Turn a motor shaft's rotation into equal travel of three jaws. Heights are from the motor's face.

- Shaft: 5 mm, ending at 15, with a 0.5 mm deep flat toward +x over its last 10 mm.
- Around it: the motor's pilot up to 2, then a plate up to 5 with a 22 mm bore. Screw heads on 26 x 26 mm reach 7.1. From 12.6 up, the space is a 39.6 mm bore, closed by a cover at 17.5.
- Followers: 5 mm rollers from 15 to 18, with 4.5 mm heads down to 14.2. They lie at 60, 180 and 300 degrees and move from 14 mm off the axis inward to 9 mm, with hard stops 0.3 mm beyond.

The motor gives 0.3 N m rated and 0.34 peak. Each jaw needs at least 25 N at its follower, and one jaw may take the whole peak. The travel must fit in less than one turn. Greased; 500 a year.

Three spiral grooves in the face of a disc move all the jaws alike. A rise of 5 mm in 90 degrees is 3.18 mm a radian, so 300 N mm gives 300 / (3 x 3.18) = 31 N a jaw. With the stops, 1.6 mm of steel remains below the chamfers between one groove's end and the next one's start, so I don't stretch the swing.

Rollers press hard on the flanks, hence 16MnCr5, turned, milled and case-hardened. One set-up cuts all three grooves, since their agreement centres the part. They are 5.1 mm wide and 3.5 mm deep, and their round ends are the stops. The disc is 38 mm across, 0.8 mm clear of its bore.

A 15 mm hub reaches down into the plate. Its bore, ground after hardening, ends in a step that rests on the shaft's end and sets the height. Two M3 cross threads, one facing the flat, lie above the plate within a key's reach.

The model, in build123d:

```python
"""Cam. z = 0 is the hub's lower end, 3 mm above the motor's face."""

import math
from build123d import *

STROKE = 10  # on the gripped diameter
JAW_TRAVEL = STROKE / 2
JAW_ANGLES = (60, 180, 300)
SCREW = 3
SEAT_PLAY = 0.02
LEAD_IN, EDGE = 0.5, 0.3
BODY_H = 95
RIM_GAP = 0.1  # from the motor's face up to the part that holds the cover
COVER_T = 1
COVER_SEAT = 18.4
CAM_SWING, FOLLOWER_OPEN, OVERTRAVEL = 90, 14, 0.3
CAM_RISE = JAW_TRAVEL / CAM_SWING  # mm a degree
CAM_D, CAM_T, CAM_GAP = 38, 5, 0.4
GROOVE_W, GROOVE_DEPTH, GROOVE_ARCS, ROOT_R = 5.1, 3.5, 4, 0.5
HUB_D, HUB_GAP, CAM_VENT_D = 15, 1, 3.5
SET_SCREW_Z, SET_SCREW_ANGLES = 5.5, (0, 90)
PILOT_H = 2
SHAFT_D = 5
SHAFT_FRONT = 15
HEAD_Z = BODY_H + RIM_GAP
COVER_Z = HEAD_Z + COVER_SEAT - COVER_T
MOTOR_Z = BODY_H
CAM_Z = MOTOR_Z + PILOT_H + HUB_GAP
CAM_H = COVER_Z - CAM_GAP - CAM_Z
CAM_SOCKET = MOTOR_Z + SHAFT_FRONT - CAM_Z
UP = (Align.CENTER, Align.CENTER, Align.MIN)


def turned(x, y, angle):
    """The point x, y turned about the axis."""
    c, s = math.cos(math.radians(angle)), math.sin(math.radians(angle))
    return x * c - y * s, x * s + y * c


class Bore(BasePartObject):
    """A round hole into the face, along the wall's (diameter, depth) points."""

    def __init__(self, *wall):
        points = [(d / 2, 0, -depth) for d, depth in wall]
        axis = [(0, 0, points[-1][2])] * (points[-1][0] > 0) + [(0, 0, 0)]
        super().__init__(Solid.revolve(Face(Wire.make_polygon(points + axis)), 360, Axis.Z), mode=Mode.SUBTRACT)


def seat(d, depth, lead=EDGE):
    """A flat-bottomed or through bore with its lead-in."""
    Bore((d + 2 * lead, 0), (d, lead), (d, depth))


def top(z):
    return Plane.XY.offset(z)


def underside(z):
    return Plane((0, 0, z), x_dir=(1, 0, 0), z_dir=(0, 0, -1))


def level_face(part, z):
    return part.faces().filter_by(Plane.XY).filter_by_position(Axis.Z, z - 0.001, z + 0.001).sort_by(SortBy.AREA)[-1]


def groove_point(turn, aside=0):
    """Where the follower on +x lies in the cam after a turn toward closed; aside is square to the spiral, outward."""
    r = FOLLOWER_OPEN - CAM_RISE * turn
    pressure = math.atan(math.degrees(CAM_RISE) / r)
    return turned(r + aside * math.cos(pressure), -aside * math.sin(pressure), -turn)


def groove_outline(width=GROOVE_W):
    """One Archimedean groove in arcs; its round ends are the hard stops."""
    first, last = -OVERTRAVEL / CAM_RISE, CAM_SWING + OVERTRAVEL / CAM_RISE
    turns = [first + (last - first) * k / (2 * GROOVE_ARCS) for k in range(2 * GROOVE_ARCS + 1)]
    outer, inner = ([groove_point(t, side * width / 2) for t in turns] for side in (1, -1))
    with BuildSketch() as outline:
        with BuildLine():
            for flank in (outer, inner):
                for k in range(0, 2 * GROOVE_ARCS, 2):
                    ThreePointArc(*flank[k:k + 3])
            SagittaArc(inner[0], outer[0], width / 2)
            SagittaArc(outer[-1], inner[-1], width / 2)
        make_face()
    return outline.sketch


disc, floor = CAM_H - CAM_T, CAM_H - GROOVE_DEPTH
with BuildPart() as cam:
    Cylinder(HUB_D / 2, disc, align=UP)
    with Locations((0, 0, disc)):
        Cylinder(CAM_D / 2, CAM_T, align=UP)
    chamfer(level_face(cam, 0).edges() + level_face(cam, disc).outer_wire().edges() + level_face(cam, CAM_H).edges(), LEAD_IN)
    fillet(level_face(cam, disc).inner_wires()[0].edges(), ROOT_R)
    with BuildSketch(top(CAM_H)):
        with PolarLocations(0, 3, JAW_ANGLES[0]):
            add(groove_outline())
    extrude(amount=-GROOVE_DEPTH, mode=Mode.SUBTRACT)
    fillet(cam.edges().filter_by_position(Axis.Z, floor - 0.001, floor + 0.001), ROOT_R)
    chamfer([edge for mouth in level_face(cam, CAM_H).inner_wires() for edge in mouth.edges()], EDGE)
    with Locations(underside(0)):
        seat(SHAFT_D + SEAT_PLAY, CAM_SOCKET)
    Hole(CAM_VENT_D / 2)
    with Locations(*[Plane((0, 0, SET_SCREW_Z), z_dir=(*turned(1, 0, a), 0)) for a in SET_SCREW_ANGLES]):
        Cylinder(SCREW / 2, HUB_D / 2, align=UP, mode=Mode.SUBTRACT)

result = cam.part
```
